The drive wheels of a 1,000 kg transport robot need a tread. The axle stands 100 mm above the floor.

The hub is cast iron with a turned rim, 184 mm across and 70 mm wide. Measured from mid-width, the rim has two grooves at ±20 mm, each 6 mm wide and 3 mm deep, and sixteen drilled pockets round the middle, 10 mm across and 3 mm deep plus the drill point. A steel arm stands 5 mm inboard of the rim's edge, and a cover 27 mm outboard.

Each wheel carries up to 3 kN, pulls up to 1.9 kN at the floor and runs at 1 m/s on dry concrete, with many turns on the spot. It must not come loose on the hub. 600 a year.

An axle height of 100 mm and a 184 mm rim leave 8 mm for the tread. That is thin, so it stays cool and sinks little under 3 kN. Polyurethane of 92 Shore A carries this load and stands up to scrubbing on concrete better than soft rubber.

I run it into a two-part mould round the hot hub, so no separate ring has to be pressed on. The material bonds to the primed rim and fills the grooves and pockets. The grooves stop it creeping sideways when the robot turns on the spot, and the pockets stop it slipping round. The bond works only above the patch where the tread meets the floor. Under 3 kN the tread sinks about 0.5 mm, so the patch is about 20 mm long and, between the rounded edges, 62 mm wide. A pull of 1.9 kN over 20 × 62 mm² shears the bond there with about 1.5 MPa. Polyurethane on a well-primed rim holds several times that, but every part of the rim takes it in turn, so the primer must leave no bare spot.

The tread is as wide as the rim, 70 mm, which keeps it 5 mm off the arm. Both outer edges have a 4 mm radius, since a sharp edge would tear first in a turn.

CAD program (CadQuery, mm):

```python
"""Tyre."""

import cadquery as cq

WHEEL_D = 200
WHEEL_W = 70
TREAD = 8

RIM_D = WHEEL_D - 2 * TREAD
RIM_GROOVE, RIM_GROOVE_Z, RIM_POCKET, RIM_POCKETS = (6, 3), 20, (10, 3), 16

r, w = RIM_D / 2, WHEEL_W / 2
tread = (
    cq.Workplane("XY", origin=(0, 0, -w))
    .circle(WHEEL_D / 2)
    .circle(r)
    .extrude(WHEEL_W)
    .edges("%CIRCLE")
    .edges(cq.selectors.RadiusNthSelector(-1))
    .fillet(4)
)

# The tread is bonded to the rim, and keyed in its grooves and pockets.
for z in (RIM_GROOVE_Z, -RIM_GROOVE_Z):
    key = (
        cq.Workplane("XY", origin=(0, 0, z - RIM_GROOVE[0] / 2))
        .circle(r + 1)
        .circle(r - RIM_GROOVE[1])
        .extrude(RIM_GROOVE[0])
    )
    tread = tread.union(key)

pocket_d, pocket_depth = RIM_POCKET
plug = (
    cq.Workplane("XY")
    .polyline([
        (0.5, 0),
        (0.5, pocket_d / 2),
        (-pocket_depth, pocket_d / 2),
        (-pocket_depth - 0.3 * pocket_d, 0),
    ])
    .close()
    .revolve(360, (0, 0, 0), (1, 0, 0))
)
plugs = (
    cq.Workplane("XY")
    .polarArray(r, 0, 360, RIM_POCKETS)
    .eachpoint(lambda loc: plug.val().moved(loc))
)

result = tread.union(plugs)
```
